A fork at the end of a welding robot's forearm carries the tilting wrist and its motor. The tilt axis is the datum: the wrist is 86 mm across and its rear end swings within 80 mm of the axis, and the forearm's 110 mm flange lies 216 mm behind, with a 70 mm pilot bore, twelve M4 screws on 102 mm and a 4 mm dowel at 51 mm radius. One side takes a reducer with a 64 mm pilot and twelve M3 screws on 73 mm, its flange 80 mm wide and seated 52 mm from the middle; the other takes a trunnion of 54 mm with six M4 screws on 64 mm, also seated at 52. The motor, 40 mm square and 97 long, lies parallel to the axis, 144 mm behind, and slides 6 mm forward and 1.5 back for its belt. Covers close both sides. Four 4 mm leads come from the forearm through a seal in a 56 mm opening; two go on through the trunnion to the wrist, held by a clip with an M4 screw. A 4 mm pin through the trunnion's side, 46 mm behind the axis, sets the wrist's zero. Wrist and tool press on the axis with up to 280 N from any side; the reducer alone holds them sideways. Spatter; 300 a year.

Two cheeks with a hollow root do all three jobs: hold the wrist, house the motor and meet the forearm. That is a cored shape, so it is sand-cast in A356, ordered as T6.

The cheeks stand 89 mm apart, which leaves 1.5 mm beside the wrist. Their floors are about 10 mm thick, 7.5 at the milled seats, inside rims that seat the covers. A sideways 280 N all goes into the reducer's cheek: 280 × 88 ÷ (82 × 10² ÷ 6) = 18 MPa at the throat, even without the rims.

The 54 mm bore is smaller than the 64 mm one opposite, so both are bored in line from one side and share one axis.

The motor crosses the root in an opening longer than its flange. A milled recess round it lets its plate slide to fit and tighten the belt. The flanks narrow to 82 mm between the tilt axis and the root.

The model, in CadQuery:

```python
"""Fork."""

import math
import cadquery as cq

FOREARM_L = 620  # along the forearm, from the elbow to J5, the tilt axis
STOCK = 3  # left on castings for machining
DRAFT = math.tan(math.radians(1.2))
MILLED_PLAY = 0.14
LEAD_IN = 0.6  # chamfer at the mouth of a seat
POINT = 0.5 / math.tan(math.radians(59))  # length of a drill's point, over its diameter
PITCH = {3: 0.5, 4: 0.7}
PIN_D, PIN_L, PIN_PROUD = 4, 10, 4  # a dowel: pressed into one piece, it stands proud into the next
PIN_FIT = 0.02  # a dowel's seat is reamed so much under its size, and the hole that slips over it so much over
MIDDLE = (0, 0)


def polar(radius, angle, at=MIDDLE):
    return at[0] + radius * math.cos(math.radians(angle)), at[1] + radius * math.sin(math.radians(angle))


def ring(pcd, count, start=0, at=MIDDLE):
    return [polar(pcd / 2, start + 360 * k / count, at) for k in range(count)]


def grid(us, vs):
    return [(u, v) for u in us for v in vs]


def both(size, at=0):
    return at - size, at + size


def oblong(u0, u1, v0, v1, r):
    return [(u1 - r, v0 + r, r), (u1 - r, v1 - r, r), (u0 + r, v1 - r, r), (u0 + r, v0 + r, r)]


def arcs(circles, inset=0):
    """An outline drawn anticlockwise round circles (u, v, r), hollow where r is negative: each arc's start, middle and end. Tangents join them."""
    circles = [(u, v, r - inset) for u, v, r in circles]
    normals = [math.degrees(math.atan2(b[1] - a[1], b[0] - a[0]) - math.acos((a[2] - b[2]) / math.dist(a[:2], b[:2])))
               for a, b in zip(circles, circles[1:] + circles[:1])]
    out = []
    for (u, v, r), come, go in zip(circles, normals[-1:] + normals, normals):
        sweep = (go - come) % 360 if r > 0 else -((come - go) % 360)
        out.append([polar(r, come + sweep * f, (u, v)) for f in (0, 0.5, 1)])
    return out


def outline(work, circles, inset=0):
    (start, middle, end), *others = arcs(circles, inset)
    work = work.moveTo(*start).threePointArc(middle, end)
    for start, middle, end in others:
        work = work.lineTo(*start).threePointArc(middle, end)
    return work.close()


def cheek(side, level):
    """A workplane on the cheek at that side, 1 or -1, facing outward; level is from the middle, across the fork."""
    return cq.Workplane(cq.Plane(origin=(0, side * level, 0), xDir=(1, 0, 0), normal=(0, side, 0)))


def spun(work, points, profile):
    """Round tools at the points, each with the half section (r, z)."""
    tool = cq.Workplane("XZ").polyline(profile).close().revolve(360, (0, 0, 0), (0, 1, 0)).val()
    return work.pushPoints(points).eachpoint(lambda at: tool.moved(at), useLocalCoordinates=True)


def seat(work, d, depth):
    """A round seat with a lead-in."""
    r = d / 2
    return spun(work, [MIDDLE], [(0, 0), (r + LEAD_IN, 0), (r, -LEAD_IN), (r, -depth), (0, -depth)])


def drill(work, points, d, depth):
    return spun(work, points, [(0, 0), (d / 2, 0), (d / 2, -depth), (0, -depth - POINT * d)])


def tap(work, points, d, depth):
    """Metric threads, drilled three pitches deeper than they are tapped."""
    core = round(d - PITCH[d] + 0.001, 1)
    drilled = depth + 3 * PITCH[d]
    r, c = d / 2, core / 2
    return spun(work, points, [(0, 0), (r, 0), (r, -depth), (c, -depth), (c, -drilled), (0, -drilled - POINT * core)])


# strain wave reducer, flat, size 17, 80 to 1, 15 N m
WAVE_OD, WAVE_PCD, WAVE_COUNT, WAVE_PILOT = 80, 73, 12, 64

BELT_PITCH = 3
BIG_TEETH = 48
J5_TEETH = 40
J5_BELT = 140


def pitch_radius(teeth):
    return teeth * BELT_PITCH / (2 * math.pi)


def belt_span(belt, small):
    """The distance between the pulleys at which the belt is taut."""
    r1, r2, span = pitch_radius(BIG_TEETH), pitch_radius(small), belt * BELT_PITCH / 2
    for _ in range(20):
        a = math.asin((r1 - r2) / span)
        span = (belt * BELT_PITCH - r1 * (math.pi + 2 * a) - r2 * (math.pi - 2 * a)) / (2 * math.cos(a))
    return span


CLIP_D, CLIP_SCREW = 8, 4  # DIN 3016 clip with a rubber lining
CLIP_T = 2

NOSE_X = -128
HUB_L = 31
TUBE_L = 245
NECK_FLANGE = 110
NECK_SCREWS = ring(102, 12, 15)
FORK_SPIGOT = (70, 4)
NECK_PIN = [(51, 0)]
FORK_ROOT = FOREARM_L + NOSE_X - HUB_L - TUBE_L
FORK_R, FORK_RIM, FORK_FLOOR, FORK_GAP, FORK_THROAT, FORK_WALL = 49, 62, 52, 45, 88, 7  # rim, floor and gap from the middle, across the fork; throat from J5, along it
FORK_END = 194  # of its cheeks and their covers
FORK_SIDE = [(0, 0, FORK_R), (85, -241, -200), (FORK_END - 18, -33, 18), (FORK_END - 18, 33, 18), (85, 241, -200)]
FORK_SCREWS = [(-45, 0), *grid((70,), both(37.5)), *grid((185.5,), both(43))]
J5_MOTOR_X = belt_span(J5_BELT, J5_TEETH)
J5_PLATE = (106, 182, -32, 32)
J5_PLATE_SCREWS = grid((114, 170), both(26.5))
J5_TRAVEL = (-6, 1.5)  # ends of the plate's travel: toward J5 the belt goes slack and passes a flange
J5_RECESS = (J5_PLATE[0] + J5_TRAVEL[0] - 1.5, J5_PLATE[1] + J5_TRAVEL[1] + 1.5, *both(J5_PLATE[3] + 1))
J5_WINDOW = 22.5  # half width of the opening in which the motor slides
TRUNNION_D = 54
TRUNNION_SCREWS = ring(64, 6, 30)
J5_ZERO, J5_ZERO_D = 46, 4  # with the wrist straight, a pin passes the near cheek into its body
FORK_CLIP = (85, CLIP_D / 2 + CLIP_T + CLIP_SCREW + 1)  # the clip's thread lies in the thick root of the cheek
FORK_CLIP_SEAT, FORK_MOUTH = FORK_FLOOR + 1.5, 56


def fork_outside():
    end = FORK_END - 0.2
    plan = (
        cq.Workplane("XZ")
        .polyline([(-80, -70), (end - 70 * DRAFT, -70), (end, 0), (end - 70 * DRAFT, 70), (-80, 70)])
        .close()
        .extrude(FORK_RIM + 10, both=True)
    )
    cheeks = outline(cq.Workplane("XZ"), FORK_SIDE).extrude(FORK_RIM, both=True).intersect(plan)

    # the neck, with its pilot and a flat shoulder round it
    r, tip = (FORK_SPIGOT[0] - MILLED_PLAY) / 2, FORK_ROOT + FORK_SPIGOT[1]
    neck = (
        cq.Workplane("XY")
        .polyline([
            (160, 0), (160, 40), (192, NECK_FLANGE / 2), (FORK_ROOT, NECK_FLANGE / 2),
            (FORK_ROOT, r), (tip - LEAD_IN, r), (tip, r - LEAD_IN), (tip, 0),
        ])
        .close()
        .revolve(360, (0, 0, 0), (1, 0, 0))
        .edges(cq.selectors.BoxSelector((191, -1, -1), (193, 1, 1)))
        .fillet(10)
    )

    # the gap between the cheeks, drafted both ways from the parting
    gap = oblong(-90, FORK_THROAT, *both(FORK_GAP - 0.5), 16)
    throat = cq.Solid.makeLoft(
        [outline(cq.Workplane("XY", origin=(0, 0, h)), gap, -DRAFT * abs(h)).val() for h in (-60, 0, 60)], True
    )
    return cheeks.union(neck).cut(cq.Workplane(obj=throat))


def fork_room():
    floor = FORK_FLOOR + STOCK
    # the motor's chamber
    room = (
        outline(cq.Workplane("XZ", origin=(0, FORK_GAP - 3, 0)), FORK_SIDE, FORK_WALL + 1.5)
        .extrude(FORK_GAP - 3 + floor + 1)
        .intersect(
            outline(cq.Workplane("XY", origin=(0, 0, -60)), oblong(FORK_THROAT + 8, 200, -70, FORK_GAP - 4, 12)).extrude(120)
        )
    )
    for side in (1, -1):
        room = room.union(outline(cheek(side, floor), FORK_SIDE, FORK_WALL + 1).extrude(FORK_RIM + 2 + STOCK - floor))
        room = room.union(cheek(side, FORK_GAP - 3).circle(TRUNNION_D / 2 - STOCK).extrude(floor + 1 - FORK_GAP + 3))
    for box in (
        (J5_MOTOR_X + J5_TRAVEL[0] - J5_WINDOW, J5_MOTOR_X + 25, *both(J5_WINDOW)),
        (J5_MOTOR_X, J5_MOTOR_X + 32, *both(12)),
    ):
        room = room.union(outline(cheek(1, 30), oblong(*box, 4)).extrude(floor + 1 - 30))
    return room.union(cq.Workplane("YZ", origin=(175, 0, 0)).circle(FORK_MOUTH / 2).extrude(FORK_ROOT + 12 - 175))


casting = fork_outside().cut(fork_room())

for side in (1, -1):
    casting = (
        casting
        .cut(cheek(side, FORK_RIM).circle((WAVE_OD + 1.5) / 2).extrude(FORK_FLOOR - FORK_RIM))
        .cut(tap(cheek(side, FORK_RIM), FORK_SCREWS, 3, 8))
    )

# the far cheek, with the reducer and the motor's plate
casting = (
    casting
    .cut(seat(cheek(1, FORK_FLOOR), WAVE_PILOT, FORK_FLOOR - FORK_GAP + 2))
    .cut(outline(cheek(1, FORK_FLOOR), oblong(*J5_RECESS, 6)).extrude(STOCK + 1))
    .cut(tap(cheek(1, FORK_FLOOR), ring(WAVE_PCD, WAVE_COUNT, 180 / WAVE_COUNT), 3, 9))
    .cut(tap(cheek(1, FORK_FLOOR), J5_PLATE_SCREWS, 4, 13))
)

# the near cheek, with the trunnion and the clip
casting = (
    casting
    .cut(seat(cheek(-1, FORK_FLOOR), TRUNNION_D, FORK_FLOOR - FORK_GAP + 2))
    .cut(cheek(-1, FORK_CLIP_SEAT).center(FORK_CLIP[0], FORK_CLIP[1] / 2).circle(14).extrude(2))
    .cut(tap(cheek(-1, FORK_CLIP_SEAT), [FORK_CLIP], 4, 7.5))
    .cut(drill(cheek(-1, FORK_FLOOR + STOCK), [(J5_ZERO, 0)], J5_ZERO_D, 12))
    .cut(tap(cheek(-1, FORK_FLOOR), TRUNNION_SCREWS, 4, 9.5))
)

# the root, where the neck is screwed on
root = cq.Workplane("YZ", origin=(FORK_ROOT, 0, 0))
casting = (
    casting
    .cut(tap(root, NECK_SCREWS, 4, 10))
    .cut(drill(root, NECK_PIN, PIN_D - PIN_FIT, PIN_L - PIN_PROUD))
)

result = casting
```
